Every cell of an 80-cell fuel cell stack needs a seal round its hydrogen side. It lies between a metal foil and a plastic film, both 158 x 86 mm, which close to 0.60 mm apart. From the cell's centre: the active field is 134 x 80 mm; two gas manifolds, 4 mm wide, stand at x = ±73.5 mm from y = -40 to 28 mm; guide rods of 4 mm pass at x = ±73.5, y = 36 mm. Hydrogen at 50 kPa flows from one manifold across the field to the other, along carbon ribs, most of which run from manifold to manifold. Those ribs need most of the stack's 8.8 kN clamp force for electrical contact. Temperature reaches 70 °C, with moisture. That makes 4,800 a year.

Hydrogen finds any joint, so the seal is one unbroken frame round field and manifolds together. Its single gas opening joins the 134 x 80 mm field to both manifolds, and gas and ribs pass without a step. About 3 mm of rubber remains along the long sides and 3.5 mm outside the manifolds. In the upper corners it widens round 4.2 mm holes for the guide rods.

The free thickness is 0.75 mm. Closed to 0.60 mm, it is squeezed by 20 %, enough to take up small errors in foil and film.

Clamp force spent on rubber is lost to the ribs. I therefore use soft EPDM of 30 Shore A, held within 0.05 mm of its thickness. Harder or thicker sheet would take a larger share. EPDM also bears warm, moist gas.

The part is flat, and 4,800 a year repay a steel-rule die, which cuts the whole frame in one stroke.

The model, in build123d:

```python
"""Cell gasket. One unbroken frame round the anode and both manifolds. Drawn free: the membrane's film squeezes it by 20 %."""

from build123d import *

SIDES = (1, -1)
CELL = (158, 86)
ACTIVE = (134, 80)
MANIFOLD_X, MANIFOLD = 73.5, (68, 4)
MANIFOLD_Y = (MANIFOLD[0] - ACTIVE[1]) / 2
GASKET_FREE = 0.75
GUIDE_D = 4
GUIDE_PLAY = 0.1
GUIDES = [(s * MANIFOLD_X, 36) for s in SIDES]


def gas_holes(x):
    """A hydrogen manifold, and over it the hole of a guide rod."""
    with Locations((x, MANIFOLD_Y)):
        SlotOverall(*MANIFOLD, rotation=90, mode=Mode.SUBTRACT)
    with Locations((x, GUIDES[0][1])):
        Circle(GUIDE_D / 2 + GUIDE_PLAY, mode=Mode.SUBTRACT)


def cell_outline():
    """The outline of every layer of the stack."""
    with BuildSketch() as outline:
        RectangleRounded(*CELL, 2)
        for s in SIDES:
            gas_holes(s * MANIFOLD_X)
    return outline.sketch


with BuildPart() as gasket:
    with BuildSketch():
        add(cell_outline())
        RectangleRounded(*ACTIVE, 2, mode=Mode.SUBTRACT)
        with Locations((0, MANIFOLD_Y)):
            Rectangle(2 * MANIFOLD_X, MANIFOLD[0], mode=Mode.SUBTRACT)
    extrude(amount=GASKET_FREE)

result = gasket.part
```
